Please design the stop that sets the height of a toy car's steering crank on its gearmotor shaft. All heights are from the top of the car's floor, which is 3 mm thick.

The shaft points down through a 12 mm hole in the floor. It is 5.4 mm in diameter, with two flats 3.7 mm apart that begin at a shoulder at −1.2 mm and run to the shaft's end at −9.2 mm. The gearmotor's boss reaches down to −0.7 mm. The crank is 13 mm wide at its hub and is pushed on from below after your part; it has to stay clear of the floor's underside.

Your part turns with the shaft, 30° each way. The crank carries the steering torque itself. Quantity: 2,000 a year, pressed on by hand.

The crank's hub is wider than the floor hole, so it must stay below the floor, and the collar is a spacer between it and the shaft's shoulder. One layer of 3 mm plywood, laser-cut, reaches from −1.2 to −4.2 mm. The crank then runs 1.2 mm under the floor, and the collar stays 0.5 mm clear of the gearmotor's boss.

The outside diameter is 11 mm, which leaves 0.5 mm all round in the hole. The bore follows the shaft's double-flat shape, 0.1 mm smaller each way, so it holds by its press fit. Because it is narrower than the round part of the shaft, it cannot slide past the shoulder. At its thinnest the ring is 2.85 mm wide, ample for a piece that only sets a position.

The model, in FreeCAD:

```python
"""Crank collar. Stops on the shaft's shoulder, and keeps the crank clear of the floor.
z = 0 is its underside, 4.2 mm below the top of the floor; z points up, along the shaft's axis."""

import FreeCAD as App
import Part
from FreeCAD import Vector


PLY = 3                     # sanded sheets, sorted to 0.1 either way; each batch is measured, and its slots are set on a test comb
GRIP = 0.1                  # a slot is so much smaller than its tab
SHAFT_D = 5.4
SHAFT_FLATS = 3.7
COLLAR_D = 11                                   # the collar's outside diameter


def shaft_hole(play=-GRIP):
    """Fits the gearmotor's double-flat shaft."""
    r, flat = (SHAFT_D + play) / 2, (SHAFT_FLATS + play) / 2
    x = (r * r - flat * flat) ** 0.5
    outline = Part.Wire([
        Part.Arc(Vector(x, -flat, 0), Vector(r, 0, 0), Vector(x, flat, 0)).toShape(),
        Part.LineSegment(Vector(x, flat, 0), Vector(-x, flat, 0)).toShape(),
        Part.Arc(Vector(-x, flat, 0), Vector(-r, 0, 0), Vector(-x, -flat, 0)).toShape(),
        Part.LineSegment(Vector(-x, -flat, 0), Vector(x, -flat, 0)).toShape(),
    ])
    return Part.Face(outline).extrude(Vector(0, 0, PLY))


result = Part.makeCylinder(COLLAR_D / 2, PLY).cut(shaft_hole())
Part.show(result)
```
